Inside a furnace's base, one bracket holds the main breaker behind a window in the side wall, and the supply terminals toward the rear hatch. X runs inward from the wall's outer face, Y backward from the window's centre, Z up from the mounting plate.

- Plate: begins at X = 67.5; M4 threads at X = 93, Y = ±22.
- Breaker: on a 35 mm rail, 70 mm long, screws 54 mm apart. The rail's back lies at X = 73, centred at Y = 0, Z = 134.5, facing the wall.
- Terminals: on a 35 mm rail, 50 mm long, screws 34 mm apart. Its back lies at Y = 80.5, centred at X = 105.5, Z = 134.5, facing rearward.
- The mains cable enters at Y = 111.5, Z = 41; its cores rise to the terminals.
- An earth wire is held on the wall side at Y = 21.5, Z = 26.
- The door switch's lead lies on the plate at X = 114.5 and runs rearward under the terminals' rail.
- The terminals' rail is earthed through the part.
- Switching force: 20 N.
- 60 a year.

Two rails at right angles have to keep their places relative to one window. I make both seats from a single blank of 3 mm steel with two folds, so nothing between them needs setting.

The upright is 70 mm wide, as long as the breaker's rail. Its foot turns inward, because the mounting plate ends only 5.5 mm beyond the upright on the wall side. A push of 20 N at the breaker gives 20 x 134.5 / 91.5 = 29 MPa across the foot's screw holes and moves the upright by less than 1 mm.

From the upright's top an arm runs rearward and folds inward as a wing for the terminals. It is only 44 mm high and starts 112 mm above the plate, so the door switch's lead can pass under the wing. The mains cores come up 31 mm behind it. A 6 mm radius eases the corner under the arm.

Press-in M4 nuts take the rails' screws, and two slots take a tie for the earth wire. The finish is zinc, since paint would insulate the earthed rail.

The part in CadQuery (millimetres):

```python
"""Breaker stand.

The part's X starts from the upright's wall-side face, 73 mm inside the wall's outer face; Y starts from the window's centre, Z from the mounting plate.
EARTH_TIE and the constants that end in _X, _Y or _Z are places counted from the furnace's own origin.
"""

import cadquery as cq

FOOT_H = 35
DECK_Z = 352
TB = 2
CLEAR = {3: 3.4, 4: 4.5, 5: 5.5, 6: 6.6, 8: 9}  # ISO 273 medium
CLINCH = {4: (5.4, 7.9, 2), 6: (8.7, 11, 4)}  # shank, body, height
BASE_Z = (FOOT_H + DECK_Z) / 2  # the middle of the furnace's base
FLOOR_Z = FOOT_H + TB
RIB_H = 20
BED_Z = FLOOR_Z + RIB_H
BREAKER_Y = 416.5
GEAR_Z = BED_Z + TB
BREAKER_X, BREAKER_RAIL_L, STAND_T, STAND_HOLE = -239.5, 70, 3, (20, 22)
SUPPLY_X, SUPPLY_Y, SUPPLY_RAIL_L, WING_H = -207, 497, 50, 44  # the supply terminals face the hatch, on a wing of the breaker's stand
EARTH_TIE = (438, 85)  # on the stand, for the earth link: y, z
TIE_SLOT, TIE_SLOT_PITCH = (3, 6), 10
SIDES = (-1, 1)


def bent(plane, points, start, end, outer, inner):
    """A sheet bent once, inner radius STAND_T: its section is extruded from start to end, and the bend's corners are rounded."""
    return (
        plane.workplane(offset=start)
        .polyline(points)
        .close()
        .extrude(end - start)
        .edges(cq.selectors.NearestToPointSelector(outer))
        .fillet(2 * STAND_T)
        .edges(cq.selectors.NearestToPointSelector(inner))
        .fillet(STAND_T)
    )


def pair(middle, pitch):
    return (middle - pitch / 2, middle + pitch / 2)


SUPPLY_SCREWS = [(x, BASE_Z) for x in pair(SUPPLY_X, SUPPLY_RAIL_L - 16)]

z, wing = BASE_Z - GEAR_Z, SUPPLY_Y - BREAKER_Y
top = z + WING_H / 2
wing_end = SUPPLY_X + SUPPLY_RAIL_L / 2 - BREAKER_X

stand = bent(
    cq.Workplane("XZ"),
    [(0, top), (0, 0), (32, 0), (32, STAND_T), (STAND_T, STAND_T), (STAND_T, top)],
    -BREAKER_RAIL_L / 2,
    BREAKER_RAIL_L / 2,
    (0, 0, 0),
    (STAND_T, 0, STAND_T),
)
supply_wing = bent(
    cq.Workplane("XY"),
    [
        (wing_end, wing),
        (0, wing),
        (0, 0),
        (STAND_T, 0),
        (STAND_T, wing - STAND_T),
        (wing_end, wing - STAND_T),
    ],
    *pair(z, WING_H),
    (0, wing, z),
    (STAND_T, wing - STAND_T, z),
)
stand = (
    stand.union(supply_wing)
    .edges("|X")
    .edges(cq.selectors.NearestToPointSelector((STAND_T / 2, BREAKER_RAIL_L / 2, z - WING_H / 2)))
    .fillet(6)
)

foot_holes = (
    cq.Workplane("XY")
    .pushPoints([(STAND_HOLE[0], s * STAND_HOLE[1]) for s in SIDES])
    .circle(CLEAR[4] / 2)
    .extrude(STAND_T)
)
breaker_holes = (
    cq.Workplane("YZ")
    .pushPoints([(y, z) for y in pair(0, BREAKER_RAIL_L - 16)])
    .circle(CLINCH[4][0] / 2)
    .extrude(STAND_T)
)
supply_holes = (
    cq.Workplane("XZ", origin=(0, wing, 0))
    .pushPoints([(x - BREAKER_X, z) for x, _ in SUPPLY_SCREWS])
    .circle(CLINCH[4][0] / 2)
    .extrude(STAND_T)
)
# A cable tie passes the pair, round a bundle that runs across
tie_slots = (
    cq.Workplane("YZ")
    .center(EARTH_TIE[0] - BREAKER_Y, EARTH_TIE[1] - GEAR_Z)
    .rarray(1, TIE_SLOT_PITCH, 1, 2)
    .rect(TIE_SLOT[1], TIE_SLOT[0])
    .extrude(STAND_T)
    .edges("|X")
    .fillet(1)
)

result = stand.cut(foot_holes).cut(breaker_holes).cut(supply_holes).cut(tie_slots)
```
